This is the outer shell of a release solenoid, which leads the magnetic flux from the fixed pole back to a 30 mm plunger. Distances count backward along the axis from the pole's front face. The pole is a disc 8 mm thick with an M68 x 1.5 thread on its rim. The bobbin, 65 mm across, fills 8 to 80 mm and has to be held tight; its 33 mm guide tube runs on to 90 mm. Two leads come out sideways at 44 mm. The axis lies 20 mm in front of a 20 mm steel plate, over a slot 67 mm wide and 92 mm long. Dry cabinet, short pulses of 7400 ampere-turns, 900 shells a year.

Flux needs plain soft steel with enough section. The plunger has 707 mm², so I give the shell 72 mm outside and 66 mm inside, which is 650 mm² and nearly the same. The run-out behind the thread narrows it to 390 mm² over 3 mm, which I accept. Free-cutting 11SMnPb30 conducts flux well enough for short pulses and turns quickly from bright bar; zinc keeps off rust.

The rear end is a 10 mm wall with a 33.2 mm hole for the guide tube. Around that hole the flux crosses π x 33 x 10 = 1040 mm², so the wall is no bottleneck.

The front is threaded M68 x 1.5 and screws onto the pole until the end wall presses on the bobbin. That holds the winding without further parts.

At 72 mm across, the shell sinks 16 mm into the plate's slot and clears its edges. One 12 mm side hole lets out the leads.

CAD program (build123d, mm):

```python
"""Coil case. Screws onto the pole, and leads the flux back round the winding."""

from build123d import *

Y = Vector(0, 1, 0)
Z = Vector(0, 0, 1)
ON_BASE = (Align.CENTER, Align.CENTER, Align.MIN)
CUT = Mode.SUBTRACT
SLIP = 0.2
COIL_D = 72
COIL_BORE = 66
COIL_THREAD = 68
COIL_WALL = 10
POLE_T = 8
BOBBIN_L = 72
BOBBIN_D = 33
LEAD_AT = -44
LEAD_HOLE = 12
COIL_END = -POLE_T - BOBBIN_L - COIL_WALL


def outline(points, plane=Plane.XY):
    """A closed outline; a third number rounds that corner."""
    with BuildSketch(plane) as sketch:
        Polygon(*[p[:2] for p in points], align=None)
        for u, v, radius in [p for p in points if len(p) == 3]:
            fillet(sketch.vertices().sort_by_distance((u, v, 0))[0], radius)
    return sketch.sketch


def turn(profile, mode=Mode.ADD):
    """Revolves a profile of (radius, z) about z."""
    revolve(outline(profile, Plane.XZ), Axis.Z, mode=mode)


def boss(d, length, places=((0, 0, 0),), along=Z, mode=Mode.ADD):
    with Locations(*[Plane(Vector(*p), z_dir=along).location for p in places]):
        Cylinder(d / 2, length, align=ON_BASE, mode=mode)


def bore(d, length, places=((0, 0, 0),), along=Z):
    boss(d, length, places, along, CUT)


def relief(d, pitch, shoulder, way, inside=False):
    """The groove in which a thread ends, two pitches wide from its shoulder toward way."""
    floor, crest = (d + 0.5, d - 2 * pitch) if inside else (d - 1.5 * pitch, d)
    groove(floor, crest, shoulder, shoulder + way * 2 * pitch)


def groove(d0, d1, z0, z1):
    turn([(d0 / 2, z0), (d1 / 2, z0), (d1 / 2, z1), (d0 / 2, z1)], CUT)


with BuildPart() as part:
    turn([(0, COIL_END), (COIL_D / 2, COIL_END, 3), (COIL_D / 2, -2), (0, -2)])
    bore(BOBBIN_D + SLIP, -COIL_END, along=-Z)
    bore(COIL_BORE, POLE_T + BOBBIN_L, along=-Z)
    bore(COIL_THREAD, POLE_T + 4, along=-Z)
    relief(COIL_THREAD, 1.5, -POLE_T - 4, 1, inside=True)
    bore(LEAD_HOLE, COIL_D, [(0, 0, LEAD_AT)], -Y)

result = part.part
```
